- Turning end of a cable swivel, which stops a pool robot's floating cable from winding up.
- Datum: open end of the fixed body, Z toward the cable.
- Body: bore 31.8 mm at its far end, then a shoulder from Z 99.4 to Z 102 with a 26.4 mm hole. The spindle enters from the open end.
- Slip ring: its stator fills the body up to Z 87.5. Its rotor, 14 mm across with flats 12 mm apart, ends at Z 96.5 and must turn with the spindle without carrying pull.
- Cable gland: M20 x 1.5, 9 mm of thread, with a 26 mm flange that seats at Z 118. Leads are spliced and potted between rotor and gland.
- Pull: 300 N, the most that the robot's drives exert.
- Under water. 6,000 a year.

The pull has to go from gland to body without touching the slip ring, so the spindle carries a collar that bears on the inside of the shoulder. At 31 mm across, it has 198 mm² of bearing face outside the 26.4 mm hole. 300 N gives 1.5 MPa, which acetal slides on when wet. The collar is 3 mm thick, and its shear stress is 1.2 MPa.

The neck is 26 mm across, with 0.2 mm of play per side in the hole. The M20 thread leaves a wall of about 3 mm, stressed to about 1.4 MPa.

The bore is 18 mm deep. The gland takes 9 mm of it and the splices have the rest. Below, a flatted socket turns the rotor and leaves it free lengthwise. Its play has to keep tilt from the contacts: the neck can shift by 0.2 mm, and the spindle can tilt by 1.6° before shoulder and stator stop it, which together move the socket off centre by 0.52 mm at its mouth and 0.28 mm at the rotor's tip. A play of 0.5 mm, or 0.25 mm per side, would fall 0.27 mm short at the mouth. The play is therefore 1.1 mm at the mouth and, with the draft, 0.9 mm at the rotor's tip, which is 0.55 and 0.46 mm per side and leaves the rotor untouched. The wall round the socket is 1.85 mm, and its flats, at most 13.1 mm apart, still turn a rotor that is 14 mm across.

The socket is also open to the bore, so thin potting compound would run down round the rotor and could bond spindle, rotor and stator together. The gap at the rotor's tip is therefore closed first with soft, non-sagging silicone, laid over it and not pressed in, so that it gives when the spindle tilts. The splices are then potted in a soft compound while the collar is held against the shoulder, so that a pull has no slack to take up through the rotor.

It is injection-moulded. The bore is then drilled to size and tapped 11 mm deep, which saves an unscrewing core in the mould.

The model, in CadQuery:

```python
"""Swivel spindle."""

import math
import cadquery as cq

SWIVEL_LENGTH = 102
SWIVEL_NECK_D = 26
SWIVEL_NECK = 118
SWIVEL_THREAD = 20
STATOR_HIGH = 87.5
ROTOR_D = 14
ROTOR_FLATS = 12
SPINDLE_COLLAR, SPINDLE_BORE, SPINDLE_TAP = 31, 18, 11

SWIVEL_SHOULDER = SWIVEL_LENGTH - 2.6


def rotor_end(low, high, play=0, draft=0):
    """The flatted end of the slip ring's rotor, or the socket for it."""
    base = cq.Workplane("XY", origin=(0, 0, low))
    flats = base.rect(ROTOR_FLATS + play, 30).extrude(high - low, taper=draft)
    return base.circle((ROTOR_D + play) / 2).extrude(high - low, taper=draft).intersect(flats)


def moulded_spindle():
    """Its collar turns on the shoulder of the body."""
    neck, bore, low, collar, floor = SWIVEL_NECK_D / 2, (SWIVEL_THREAD - 1.5) / 2, STATOR_HIGH + 0.5, SWIVEL_SHOULDER - 0.2, SWIVEL_NECK - SPINDLE_BORE
    return (
        cq.Workplane("XZ")
        .polyline([
            (0, low),
            (9.4, low),
            (9.5, collar - 3),
            (SPINDLE_COLLAR / 2, collar - 3),
            (SPINDLE_COLLAR / 2 - 0.1, collar),
            (neck, collar),
            (neck - 0.17, SWIVEL_NECK),
            (bore, SWIVEL_NECK),
            (bore, floor),
            (0, floor - bore * math.tan(math.radians(31))),
        ])
        .close()
        .revolve(360, (0, 0, 0), (0, 1, 0))
        .cut(rotor_end(low, floor, 1.1, 0.6))  # with this play the spindle can tilt and not touch the rotor
    )


thread = cq.Workplane("XY", origin=(0, 0, SWIVEL_NECK - SPINDLE_TAP)).circle(SWIVEL_THREAD / 2).extrude(SPINDLE_TAP)

result = moulded_spindle().cut(thread)
```
